Radio noise leaks through the gap between a module's steel lid and the bay wall above it. We need a springy contact strip across the lid to close it; 40,000 a year.

Datum: the floor of a channel in the 1 mm lid, 13.5 mm wide and 0.7 mm below the lid's outer face. The floor has 16 pairs of slots, 5.2 mm long and 1.5 wide, at 9.5 mm pitch; the two rows are 9.8 mm apart between centres.

The bay wall lies 1 to 1.5 mm above the lid's outer face. It slides on and off across the strip, so nothing may catch. Contact must hold along the whole length despite unevenness, and the strip must go on without tools or solder. Dry indoor air.

The gap varies by 0.5 mm, so the strip needs soft, long-travel springs. I use phosphor bronze 0.05 mm thick, which conducts, springs and forms well, slit and bent in a die.

The section is an arch 2.8 mm high, which stands 2.1 mm above the lid. The bay wall therefore presses it down by 0.6 to 1.1 mm, 21 to 39% of its height. The flanks slope at about 35 degrees, so the wall's edge rides up from either side.

Slits 0.5 mm wide at 4.75 mm pitch divide both flanks into fingers that yield separately; a 3.2 mm spine along the crown joins them. Every second finger runs down through a slot and turns inward under the lid, so the strip simply snaps in. The fingers between end on the channel floor and press on it. That gives 16 hooked and 15 resting fingers on each side, over 146.75 mm.

The part in FreeCAD (millimetres):

```python
"""Top fingers."""

import FreeCAD as App
import Part
from FreeCAD import Vector

T = 1
HOOK_PITCH = 9.5
TOP_HOOKS = 16
FOIL, SLIT, SPINE, PRELOAD = 0.05, 0.5, 3.2, 0.05
ARCH = [(1.4, 2.8), (4.5, 0.6), (4.5, -T - FOIL / 2), (3.5, -T - FOIL / 2)]  # half the section
ARCH_R = 1.6
HOOK_R = 0.3

hooks = TOP_HOOKS
pitch = HOOK_PITCH / 2
length = (2 * hooks - 1) * pitch - SLIT

# Bent sheet: a closed tube, opened below between the hooks
corners = ARCH[:3]
path = corners[::-1] + [(-u, w) for u, w in corners]
points = [Vector(-length / 2, u, w) for u, w in path]
section = Part.Face(Part.makePolygon(points + points[:1]))
strip = section.makeOffset2D(FOIL / 2, 2).extrude(Vector(length, 0, 0))

long_edges = [e for e in strip.Edges if e.BoundBox.XLength > length / 2]
top_edges = [e for e in long_edges if e.CenterOfMass.z > ARCH[0][1]]
strip = strip.makeFillet(ARCH_R + FOIL, top_edges)

long_edges = [e for e in strip.Edges if e.BoundBox.XLength > length / 2]
side_edges = [e for e in long_edges if abs(e.CenterOfMass.y) > ARCH[1][0]]
strip = strip.makeFillet(HOOK_R + FOIL, side_edges)

ends = [f for f in strip.Faces if abs(f.CenterOfMass.x) > length / 2 - FOIL]
strip = strip.makeThickness(ends, -FOIL, 1e-4)
opening = Part.makeBox(
    length, 2 * ARCH[-1][0], T, Vector(-length / 2, -ARCH[-1][0], -1.5 * T)
)
strip = strip.cut(opening)

slits = []
for i in range(2 * hooks - 2):
    x = (i - hooks + 1.5) * pitch - SLIT / 2
    for y in (-SPINE / 2 - 4, SPINE / 2):
        slits.append(Part.makeBox(SLIT, 4, 8, Vector(x, y, -4)))

gaps = []
for i in range(hooks - 1):
    x = (i - (hooks - 2) / 2) * HOOK_PITCH - pitch / 2
    gaps.append(Part.makeBox(pitch, 10, 2, Vector(x, -5, -PRELOAD - 2)))

result = strip.cut(slits).cut(gaps).removeSplitter()
Part.show(result)
```
